Welding wire of 0.8 to 1.2 mm leaves a spool and must be led into a conduit at a steel bracket. The wire is live at welding voltage, so the guide must keep it and the conduit's brass end fitting apart from the bracket. Taking the bracket's front face as zero, the bracket is 4.76 mm thick with a Ø25.4 hole; a 3 mm insulating plate with the same hole lies behind it, and a 5 mm thick M25 × 1.5 lock nut behind that. The fitting enters from behind with a hollow M10 stud, 16 mm long, with a 4 mm bore. Wire arrives from the front at changing angles as the spool empties. We need 300 a year.

Insulation and low friction point to acetal. The guide is round throughout, so it is turned and threaded from rod in one material, without a separate insulating bush.

A Ø50 × 12 mm flange bears on the bracket's front. The body reaches 15 mm behind it with an M25 × 1.5 thread. Bracket and plate take 7.76 mm and the nut another 5 mm, so 2.2 mm of thread is left over. Next to the flange a 4 mm long relief of Ø22.6 gives the threading tool its run-out.

The back is tapped M10, with 16.25 mm of full thread for the fitting's 16 mm stud; the tap's run-out takes the hole to 20 mm. Ahead of it a Ø3 throat, rounded to R5 at the mouth, bends the slanting wire over acetal. The throat is narrower than the stud's 4 mm bore, so the wire passes 0.5 mm inside the brass rim. A 3 mm flange with M10 right through would be simpler, but the stud would end 2 mm inside the mouth. With a 1.5 mm chamfer, which opens the mouth to Ø13, the wire would bend over that rim up to 66° off the axis, and a larger chamfer would only raise that angle. Hence the 12 mm flange: hole 20 mm, drill point 1 mm, straight throat 1 mm and rounding 5 mm make up the guide's 27 mm. Between the M10 and the relief 6.3 mm of acetal remains, ample for welding voltage.

The model, in CadQuery:

```python
"""Wire guide. The wire runs in at its flange; the conduit's fitting screws in from behind."""

import math
import cadquery as cq

PITCH = {3: 0.5, 4: 0.7, 5: 0.8, 6: 1, 8: 1.25, 10: 1.5, 12: 1.5, 16: 2, 25: 1.5, 32: 1.5}  # M12, M25 and M32 are fine threads

GLAND_D = 25


def core_depth(m, depth):
    """How far the tap drill's full diameter goes under a thread of that depth."""
    return depth + 2.5 * PITCH[m]


def tap_drill(m):
    return round(m - PITCH[m] + 0.01, 1)


def tapped_hole(m, depth):
    r, core, low = m / 2, tap_drill(m) / 2, core_depth(m, depth)
    tip = low + core / math.tan(math.radians(140 / 2))
    return (
        cq.Workplane("XZ")
        .polyline([(0, -0.5), (r, -0.5), (r, depth), (core, depth), (core, low), (0, tip)])
        .close()
        .revolve(360, (0, 0, 0), (0, 1, 0))
    )


GUIDE_FLANGE = 12
GUIDE_THROAT, GUIDE_MOUTH_R = 3, 5  # ahead of the fitting's stud, so that a slanting wire bends over acetal and not over the brass rim
GUIDE_THREAD, GUIDE_RELIEF = (-15, -4), (GLAND_D - 2.4, -4, 0)  # M25 x 1.5, with a lock nut behind the guide plate

flange = (
    cq.Workplane("XY")
    .circle(25)
    .extrude(GUIDE_FLANGE)
    .faces(">Z").edges().chamfer(1)
    .faces("<Z").edges().chamfer(0.5)
)

relief_d, relief_low, relief_high = GUIDE_RELIEF
relief = (
    cq.Workplane("XY")
    .workplane(offset=relief_low)
    .circle(relief_d / 2)
    .extrude(relief_high - relief_low)
)

thread = (
    cq.Workplane("XY")
    .workplane(offset=GUIDE_THREAD[0])
    .circle(GLAND_D / 2)
    .extrude(GUIDE_THREAD[1] - GUIDE_THREAD[0])
    .faces("<Z").edges().chamfer(1.2)
)

guide = flange.union(relief).union(thread)

# the mouth is rounded, not chamfered
guide = (
    guide.faces(">Z")
    .workplane(origin=(0, 0, GUIDE_FLANGE))
    .hole(GUIDE_THROAT)
    .faces(">Z")
    .edges(cq.selectors.RadiusNthSelector(0))
    .fillet(GUIDE_MOUTH_R)
)

# for the fitting's 16 mm stud; drilled 20 deep
guide = guide.cut(tapped_hole(10, 16.25).translate((0, 0, GUIDE_THREAD[0])))

result = guide
```
